A drone's battery bay hangs from the frame on eight posts, two near each corner. The frame plate and the bay's floor are each 3 mm thick, face each other 132 mm apart, and have 4.5 mm holes for the posts. The floor carries a 7.9 kg battery drawer and a 12 kg payload at up to 2.2 g, about 430 N; assume that four posts take it all. Separate walls carry sideways loads. From a post's axis, the nearest wall's edge is 5 mm away. The posts stand in the open, in rain, and the floor is removed for repair. Make 800 a year.

Four posts share 430 N, so one pulls with 108 N. That is little, and the thread sets the size instead of the load.

I turn the post from 8 mm 6061 bar, 132 mm long, with an M4 thread 9 mm deep in each end. This leaves 2 mm of wall round the thread: 38 mm², or about 3 MPa. An 8 mm post also stands 1 mm clear of the wall's edge.

Both ends are alike, so it cannot be fitted upside down, and taking out its lower screw frees it from the floor while a spanner keeps it on the frame. A plain round post has nothing for a spanner to hold, so it can turn with that screw and loosen the upper one instead. I therefore mill two flats, 7 mm across and 8 mm long, at mid-length, where the bar is solid. They leave 48 mm² there, still more than round the thread. The tap drill runs two pitches past the thread, to make room for the tap's lead. An M4 x 10 screw enters 7 mm past the 3 mm plate, so it does not bottom. End edges are broken by 0.3 mm to let the faces seat flat on the plates. Anodising protects it outdoors.

CAD program (CadQuery, mm):

```python
"""Bay post."""

import cadquery as cq

PITCH = {2: 0.4, 2.5: 0.45, 3: 0.5, 4: 0.7, 5: 0.8}
DECK = 22  # half the gap between the frame's lower and upper plates; heights count from its middle
PLATE_T = 3
UNDER = -DECK - PLATE_T
POST_D, POST_THREAD = 8, 9
POST_AF, POST_FLAT_L = 7, 8  # two flats, by which a spanner holds the post while a screw is turned
BAY_FLOOR = -160
BAY_H = UNDER - BAY_FLOOR - PLATE_T


def tapped(body, face, d, depth):
    """A blind thread, with its tap drill two pitches deeper."""
    return (
        body.faces(face)
        .workplane()
        .cboreHole(d - PITCH[d], d, depth, depth + 2 * PITCH[d])
    )


length = BAY_H

piece = cq.Workplane("XY").circle(POST_D / 2).extrude(length).faces("|Z").edges().chamfer(0.3)
for end in ("<Z", ">Z"):
    piece = tapped(piece, end, 4, POST_THREAD)

flats = (
    cq.Workplane("XY", origin=(0, 0, length / 2))
    .pushPoints([(-POST_AF, 0), (POST_AF, 0)])  # each cutter's inner face lies half of POST_AF from the axis
    .box(POST_AF, POST_D, POST_FLAT_L)
)

result = piece.cut(flats)
```
